A drone's two folding blades are held between a hub and this upper part. Heights count from the hub's top face. The blade pivots stand 30 mm either side of the rotor's axis; each is a 9.96 mm steel bush, with 0.3 mm end chamfers, that ends at 13.2 mm and takes an M5 screw from above. Each blade's 30 mm round eye runs on into the blade with straight sides 30 mm apart; with its washers and spring it fills the space up to 11.7 mm. Between the pivots, four screw heads rise to 4 mm.

At 4,400 rpm each blade pulls outward with 3.8 kN, of which 1.8 kN reaches this part. It must also stop the blades at about 93 degrees when they are folded. Make 240 a year, for outdoor use.

The two pulls oppose each other, so the cap is a tie bar between the pivots. I mill it from 7075-T6: underside and outline first, then the top.

In plan it is a rounded bar, 90 x 30 mm and 4 mm thick. Each bush enters a 10 mm seat, 1.5 mm deep. After the bush's chamfer 1.2 mm bears, so 1.8 kN gives 1,800 / (9.96 x 1.2) = 150 MPa, against a yield near 500. The seats therefore carry the pull and the M5 screws only clamp. Conical bosses 2.8 mm high bring back the thickness over the seats and carry the screw heads.

A block under the middle, 28.4 mm long and 5 mm deep, stops the blades. It stands 0.8 mm from the folded eye's straight side, which lets a blade pass square by 3 degrees. Its underside is at 6.7 mm, clear of the screw heads. A 2 mm rib stiffens the middle on top.

The part in build123d (millimetres):

```python
"""Hub cap. The block underneath stops the folded blades. z = 0 is the bar's underside, 11.7 mm above the hub's top face."""

from build123d import *

CLEAR_M5 = 5.5
PIVOT_R = 30
HUB_W = 30
EYE_BORE = 10
BUSH_SUNK = 1.5
CAP_T, CAP_BOSS_H, CAP_BOSS_D, CAP_BLOCK_L, CAP_BLOCK_H, CAP_RIB_L, CAP_RIB_H = 4, 2.8, 12, 28.4, 5, 20, 2
ON_BASE = (Align.CENTER, Align.CENTER, Align.MIN)
HANGING = (Align.CENTER, Align.CENTER, Align.MAX)
PIVOTS = [(PIVOT_R, 0), (-PIVOT_R, 0)]

with BuildPart() as cap:
    with BuildSketch():
        SlotCenterToCenter(2 * PIVOT_R, HUB_W)
    extrude(amount=CAP_T)
    Box(CAP_BLOCK_L, HUB_W, CAP_BLOCK_H, align=HANGING)
    Box(CAP_RIB_L, HUB_W, CAP_T + CAP_RIB_H, align=ON_BASE)
    with Locations(*((x, y, CAP_T) for x, y in PIVOTS)):
        Cone(CAP_BOSS_D / 2 + CAP_BOSS_H, CAP_BOSS_D / 2, CAP_BOSS_H, align=ON_BASE)
        Hole(CLEAR_M5 / 2)
    with Locations(*PIVOTS):
        Cylinder(EYE_BORE / 2, BUSH_SUNK, align=ON_BASE, mode=Mode.SUBTRACT)

result = cap.part
```
